An encoder's hollow shaft is clamped to a motor shaft, and the encoder's body rides on its own small bearings. Your part stops that body turning, yet lets it follow the shaft: about 0.05 mm across and a few tenths along. Any play or wind-up in turning is a position error.

All in one plane: the motor's casting offers two M3 threads 88 mm apart on a horizontal line through the axis, screwed from behind. The encoder, lying behind the plane with a flat front face 56 mm across, has two M3 threads 40 mm apart on the vertical line, screwed from the front, where 4.5 mm is free for the heads. Outside 80 mm diameter the casting touches the plane on four 9 mm wide ribs, level and upright; elsewhere at least 1 mm is free. The surrounding rim starts at 100 mm diameter. The shaft's clamp in the centre is 16 mm across.

Quantity: 3,000 a year. Speeds reach 4,000 rpm.

One flat piece without joints has no play, so I cut the support by laser from 0.3 mm hard 301 spring steel, with no bends.

It is a frame on two pairs of leaves. Two upright leaves hang it on the casting and give way sideways; two level leaves hold the encoder and give way up and down. Each leaf is 1.2 mm wide and 34 long, with a 7 mm screw eye at its middle. Against turning, the leaves are loaded mostly along their length, where they are stiff.

Each half leaf is 13.5 mm long, of which the slits' round ends and the fillets at the eyes leave about 12.5 mm to bend. It gives 12 × 190,000 × 0.0432 / 12.5³ = 50 N/mm, so a pair gives about 200 N/mm. A run-out of 0.05 mm then loads the encoder's bearings with some 10 N. Along the shaft the 0.3 mm thickness makes the leaves sixteen times softer.

Without spacers, the frame lies flat on the encoder's 56 mm face: it rubs there, and the level leaves can't bend when the encoder moves towards the motor. So I put a 0.5 mm steel shim ring, 3 × 6, between each of the two encoder eyes and the encoder. The two pairs of leaves share that offset, which holds the frame about 0.25 mm clear and puts a steady 3 N at most on the encoder along the shaft. If the encoder moves 0.3 mm towards the motor, the frame follows by about half of that, and 0.25 − 0.15 = 0.1 mm stays clear. The 3 mm screw heads then reach 3 + 0.5 + 0.3 = 3.8 mm into the 4.5 mm that is free.

The frame is 78 mm high, so it stays inside the casting's free 80 mm at top and bottom.

The part in OpenSCAD (millimetres):

```openscad
// Torque support. Stiff against turning, soft along the shaft and across it.

$fn = 96;

ENCODER_PCD = 40;  // a shim ring 3 x 6 x 0.5 goes between each eye here and the encoder
SUPPORT_T = 0.3;
SUPPORT_D = 98;
SUPPORT_W = 78;
SUPPORT_PCD = 88;
SUPPORT_LEAF = [1.2, 34];  // width and length; each screw holds the middle of a leaf
SUPPORT_SLIT = 4.5;
SUPPORT_EYE_D = 7;
SUPPORT_EYE_FILLET = 1;
SCREW_HOLE_D = 3.4;  // M3 clearance

SUPPORT_HOLES = [[SUPPORT_PCD / 2, 0], [-SUPPORT_PCD / 2, 0]];
ENCODER_HOLES = [[0, ENCODER_PCD / 2], [0, -ENCODER_PCD / 2]];

leaf = SUPPORT_LEAF[0];
length = SUPPORT_LEAF[1];
eyes = concat(SUPPORT_HOLES, ENCODER_HOLES);

// Slot along x, by its overall length
module slot(length, width) {
    hull()
        for (side = [-1, 1])
            translate([side * (length - width) / 2, 0])
                circle(d = width);
}

module frame() {
    difference() {
        intersection() {
            circle(d = SUPPORT_D, $fn = 360);
            square([SUPPORT_PCD + leaf, SUPPORT_W], center = true);
        }
        offset(r = SUPPORT_SLIT / 2)
            square([length - SUPPORT_SLIT, ENCODER_PCD - leaf - SUPPORT_SLIT], center = true);
        for (side = [-1, 1]) {
            translate([side * (SUPPORT_PCD - leaf - SUPPORT_SLIT) / 2, 0])
                rotate(90)
                    slot(length, SUPPORT_SLIT);
            translate([0, side * (ENCODER_PCD + leaf + SUPPORT_SLIT) / 2])
                slot(length, SUPPORT_SLIT);
        }
    }
}

// An eye with the piece of leaf that it sits on, filleted where they meet
module eye(position) {
    offset(r = -SUPPORT_EYE_FILLET)
        offset(delta = SUPPORT_EYE_FILLET) {
            translate(position)
                circle(d = SUPPORT_EYE_D);
            intersection() {
                frame();
                translate(position)
                    square(SUPPORT_EYE_D + 2 * SUPPORT_EYE_FILLET, center = true);
            }
        }
}

// A frame that hangs on the casting by two upright leaves, along y, and holds the encoder by two level ones, along x.
module support_plan() {
    difference() {
        union() {
            frame();
            for (position = eyes)
                eye(position);
        }
        for (position = eyes)
            translate(position)
                circle(d = SCREW_HOLE_D);
    }
}

linear_extrude(height = SUPPORT_T)
    support_plan();
```
